This frame holds one end of a pallet deck's nine rollers. Datum: X from the vehicle's end, Y from the deck's middle, Z from the seat.

- Seat: X 57–107. M12 at X 82, Y ±170, ±490, driven from above.
- Axles: 17.5 mm hexagons that mustn't turn, Z 194, pitch 152.4. They end at X 105; bearings start at X 116.
- On top, at Z 266: guard, M8 at X 96, Y ±320, ±630; photocells at X 71, Y -685, 0, 570, 685, M4 at ±20, 4.5 mm lead through a 13 mm hole.
- Roller side: ties at Y ±229, Z 84, with 26 mm cable holes; covers, M5 at Y ±355, ±590, Z 104 and Y ±187, Z 31, 101; box, M5 at Y 488, 612, Z 44; 50 mm cable hole at Y 665, Z 56.
- End bars at Y ±717; wall up to X 56.

Load 6.7 kN. Dry hall. 40 a year.

Everything here hangs on one upright web between a seat and a top face, so a folded channel suits it. It is laser-cut from 5 mm S235 and folded twice, 1,434 mm long, 266 mm high and 57 mm deep. Both flanges point away from the rollers.

Nine hexagon holes, 0.5 mm over the axle's size, keep the axles from turning without nuts. The lower flange lies flat on the seat up to X 105, and the web's middle stands 7.5 mm further on. The 6.7 kN load therefore bends the flange with only about 50 N m, or 8 MPa over its length.

Holes of 20 mm in the top flange let a driver reach the M12 screws. The guard's M8 screws get self-clinching nuts, because 5 mm holds only four turns of that thread. The nuts' 10.5 mm holes end under 4 mm from the bend, where 5 mm sheet wants about 10 mm, and folding would pull them out of round, so that the nuts wouldn't hold well. They are therefore laser-cut at 8 mm and drilled to 10.5 mm after folding, which takes 1.25 mm off all round and leaves them round. M4 and M5 are tapped straight into the sheet.

CAD program (CadQuery, mm):

```python
"""Outer frame. Z runs from the floor here, so the seat, which is the brief's Z 0, lies at 274; X and Y are the brief's."""

import math
import cadquery as cq

SIDES = (-1, 1)
FREE = {3: 3.4, 4: 4.5, 5: 5.5, 6: 6.6, 8: 9, 10: 11, 12: 13.5}  # ISO 273 clearance holes
CLINCH = {6: (8.7, 0.9, 11, 4), 8: (10.5, 1.4, 12.7, 5.5)}  # self-clinching nuts: hole, shank, body, height
BREAK = 0.4  # cut edges that a hand meets are ground off by so much, at 45 degrees
CHASSIS_TOP = 262
BOX_HOLES = 62
TIE_WAY = 26
BUNDLE_WAY = 50
DECK_HALF = 717
DECK_T = 5
PAD_T = 12
OUTER_WEB, INNER_WEB, FLANGE = 110, 1340, 52  # outer face of this web, that of the web at the rollers' other end, and the flanges' reach from this web's outer face
DECK_Z, DECK_TOP = CHASSIS_TOP + PAD_T, 540
PAD_X, DECK_BOLT_Y = (OUTER_WEB - 28, INNER_WEB + 28), (-490, -170, 170, 490)
CHAIN_PITCH = 19.05
ROLLERS = 9
ROLLER_LINKS = 8
ROLLER_Z = 468
ROLLER_Y = [(k - ROLLERS // 2) * ROLLER_LINKS * CHAIN_PITCH for k in range(ROLLERS)]
HEX_AF = 25.4 * 11 / 16
TIE_Y = 1.5 * ROLLER_LINKS * CHAIN_PITCH
TIE_Z = 358
DECK_BOX_Y = 550
DECK_BOX_Z = 318
WEB_WAY = (665, 330)
GUARD_SCREWS = [(96, y) for y in (-630, -320, 320, 630)]
PAN_SCREWS = [(y, 378) for y in (355, 590)]
CASE_SCREWS = [(s * 187, z) for s in SIDES for z in (305, 375)]
EYE_Y = (-685, 0, 570, 685)
EYE_X = 71
EYE_HOLES = 20


def bend_radius(t):
    return {6: 8, 8: 12}.get(t, t)


def rounds(plane, points, d, span):
    """Cylinders at points of a plane, between two heights over it."""
    return (
        cq.Workplane(plane)
        .workplane(offset=min(span))
        .pushPoints(points)
        .circle(d / 2)
        .extrude(abs(span[1] - span[0]))
    )


def make_outer_frame(edge=BREAK):
    top = (DECK_TOP - DECK_T, DECK_TOP)
    web = (OUTER_WEB, OUTER_WEB + DECK_T)
    r = bend_radius(DECK_T)
    height = DECK_TOP - DECK_Z

    inside = (
        cq.Workplane("XY")
        .box(FLANGE, 2 * DECK_HALF, height - 2 * DECK_T, centered=(False, True, False))
        .translate((OUTER_WEB - FLANGE, 0, DECK_Z + DECK_T))
        .edges("|Y and >X")
        .fillet(r)
    )
    frame = (
        cq.Workplane("XY")
        .box(FLANGE + DECK_T, 2 * DECK_HALF, height, centered=(False, True, False))
        .translate((OUTER_WEB - FLANGE, 0, DECK_Z))
        .edges("|Y and >X")
        .fillet(r + DECK_T)
        .cut(inside)
    )

    hexagons = (
        cq.Workplane("YZ")
        .workplane(offset=OUTER_WEB)
        .pushPoints([(y, ROLLER_Z) for y in ROLLER_Y])
        .polygon(6, (HEX_AF + 0.5) / math.cos(math.radians(30)))
        .extrude(DECK_T)
    )
    screws = (
        [(DECK_BOX_Y + s * BOX_HOLES, DECK_BOX_Z) for s in SIDES]
        + [(s * y, z) for s in SIDES for y, z in PAN_SCREWS]
        + CASE_SCREWS
    )
    deck_bolts = [(PAD_X[0], y) for y in DECK_BOLT_Y]
    frame = (
        frame.cut(hexagons)
        .cut(rounds("YZ", [(s * TIE_Y, TIE_Z) for s in SIDES], TIE_WAY, web))
        .cut(rounds("YZ", [WEB_WAY], BUNDLE_WAY, web))
        .cut(rounds("YZ", screws, 5, web))
        .cut(rounds("XY", deck_bolts, FREE[12], (DECK_Z, DECK_Z + DECK_T)))
        .cut(rounds("XY", deck_bolts, 20, top))  # for the driver of the deck's bolts
        .cut(rounds("XY", GUARD_SCREWS, CLINCH[8][0], top))  # laser-cut at 8 and drilled to this size after folding, as the bend is near
        .cut(rounds("XY", [(EYE_X, y) for y in EYE_Y], 13, top))
        .cut(rounds("XY", [(EYE_X, y + s * EYE_HOLES) for y in EYE_Y for s in SIDES], 4, top))
    )
    if edge:
        frame = frame.faces(">Y or <Y or <X").edges().chamfer(edge)
    return frame


result = make_outer_frame()
```
